Screws rejected from a ramp drop into a pan round the outside of a vibrating bowl, and run back to the bowl. This part is the upper of the pan's two floors.

Heights are from the bowl's underside, angles anticlockwise from the right, seen from above.

- It lies between the bowl's wall, 106 mm outside radius, and the pan's wall, 164 mm outside radius, which stands on it.
- It reaches from an end plate at 186° to a step at 73°. The end plate's outer corner goes down to 49 mm, and the floor must lie above that.
- Beyond the step is the lower floor, at 28.8 mm by the bowl and 32.3 mm by the pan's wall.
- Screws, 5 × 25 mm, must run to the step from everywhere and drop clear of those lying below.
- All neighbours are stainless 304 sheet. The pan twists 0.2° each way at 100 Hz.
- 120 a year.

The floor has to lead screws round 113° of arc, yet it needn't be a helix. A flat sheet, tilted once, also falls all the way, and it only has to be laser-cut. It is 1.5 mm stainless 304, like the walls it is welded to, and is lined with polyurethane afterward.

The tilt is 3° toward a bearing of 40°. That is the direction of travel at the middle of the arc, near 130°. There the screws have the full 3°, and at both ends the fall along the pan is still over 1.5°. Any other bearing would flatten one of the ends.

By the pan's wall the surface starts at 52 mm, above the end plate's corner at 49 mm. At the step it lies 11.5 mm above the lower floor by the bowl, and 5.5 mm above it by the pan's wall. Both are more than the 5 mm thickness of a screw, so one lying below doesn't block the next.

A gap of 0.1 mm at the bowl's wall is left for the weld.

The model, in OpenSCAD:

```openscad
// Upper pan floor.

$fn = 360;

BOWL_T = 1.5;
SEAM = 0.1;
BOWL_R = 106;
BRIDGE_Z = 109;
PAN_R = 164;
PAN_STEP = 73;
PAN_END = 186;
PAN_PLANE = [[0, 0, 45], 40, 3];  // through, toward, angle: falls toward the step

function polar(radius, angle) = radius * [cos(angle), sin(angle)];

function arc(radius, from, to) =
    let (steps = ceil($fn * abs(to - from) / 360))
    [for (i = [0:steps]) polar(radius, from + (to - from) * i / steps)];

module sector(radii, angles) {
    polygon(concat(
        arc(radii[1], angles[0], angles[1]),
        arc(radii[0], angles[1], angles[0])
    ));
}

// Keeps the sheet of the children that lies under a plane falling by this angle toward a bearing.
module sheet_under(through, toward, angle) {
    size = 2.5 * PAN_R;
    intersection() {
        children();
        translate(through)
            rotate([0, angle, toward])
                translate([-size / 2, -size / 2, -BOWL_T])
                    cube([size, size, BOWL_T]);
    }
}

sheet_under(PAN_PLANE[0], PAN_PLANE[1], PAN_PLANE[2])
    linear_extrude(height = BRIDGE_Z)
        sector([BOWL_R + SEAM, PAN_R], [PAN_STEP, PAN_END]);
```
